A drone's obstacle sensor flashes infrared at 940 nm to four sides in turn. A single receiver lies flat inside its housing and looks straight up. I need the optical piece that gathers echoes arriving level, from any side, and sends them down to that receiver.

Take the seat in the housing's roof as z = 0, on the piece's axis. The seat is a round recess of 5.1 mm; the roof's outer face is 0.6 mm above it. From the seat a hole of 3.3 mm leads down, and the receiver's top is at z −3.7. It must not be touched. A pocket at the seat's rear edge, 1.8 mm wide, leaves 0.55 mm beyond the recess.

It is glued into the seat, sits outdoors on top of the aircraft and gets knocked. 100,000 a year.

Level light has to turn through a right angle, whatever side it comes from. A cone-shaped dimple of 90 degrees in the top does that: its wall stands at 45 degrees to the rays. Polycarbonate reflects totally from about 40 degrees on, so a dry dimple needs no mirror coating. But rain stands in it, and against water that angle rises to about 58 degrees: from a bare wall much of the light then goes on through the water and out at the far side, and the drone can miss an obstacle. So the dimple's whole wall, 2.4 mm across at the top, gets a vapour-deposited aluminium mirror under a protective lacquer; the rounded rim stays clear. The light meets the aluminium from inside the plastic, so water on top changes nothing. The mirror swallows roughly a tenth of the light, wet or dry. A dark grade passes 940 nm and holds back daylight, and it survives knocks.

The dimple is 2.4 mm wide and sits over a stem of 3 mm, which guides the light down and ends 0.2 mm above the receiver. The head is 5.0 mm across and stands 2.9 mm above the seat, so the dimple is well clear of the roof. Its rim is rounded by 1.2 mm. The rays pass through that curve on their way in, so the sensitivity has to be tested.

It is moulded in one piece, parted at the shoulder. The gate is at the rear, where the pocket hides its mark. After moulding, the aluminium and its lacquer go on through a mask that centres on the head and leaves only the dimple open.

The model, in build123d:

```python
"""Turret dome. Dark PC that passes infrared. The 90 degree dimple mirrors level rays from all sides down its stem, onto the receiver; z = 0 on its seat."""

import math
from build123d import *

DRAFT = 0.6                      # degrees, on the sides of head and stem
DOME_D, DOME_Z, DOME_R, DIMPLE_R = 5.0, (4.9, 7.8), 1.2, 1.2  # the dimple's wall is aluminised and lacquered, so that it also reflects when wet
LIGHT_PIPE = 3.0
RECEIVER = (6.8, 3, 3.2)
TURRET_BOARD = (18, 25, 0.8)
TURRET_BOARD_Z = -2.8


def slope(height, angle=DRAFT):
    return abs(height) * math.tan(math.radians(angle))


top, foot = DOME_Z[1] - DOME_Z[0], TURRET_BOARD_Z + TURRET_BOARD[2] + RECEIVER[2] + 0.2 - DOME_Z[0]
with BuildPart() as lens:
    with BuildSketch(Plane.XZ) as profile:
        Polygon((0, foot), (LIGHT_PIPE / 2 - slope(foot), foot), (LIGHT_PIPE / 2, 0), (DOME_D / 2, 0), (DOME_D / 2 - slope(top), top), (DIMPLE_R, top), (0, top - DIMPLE_R), align=None)
        fillet(profile.vertices().group_by(Axis.Y)[-1].sort_by(Axis.X)[-1], DOME_R)
    revolve(axis=Axis.Z)

result = lens.part
```
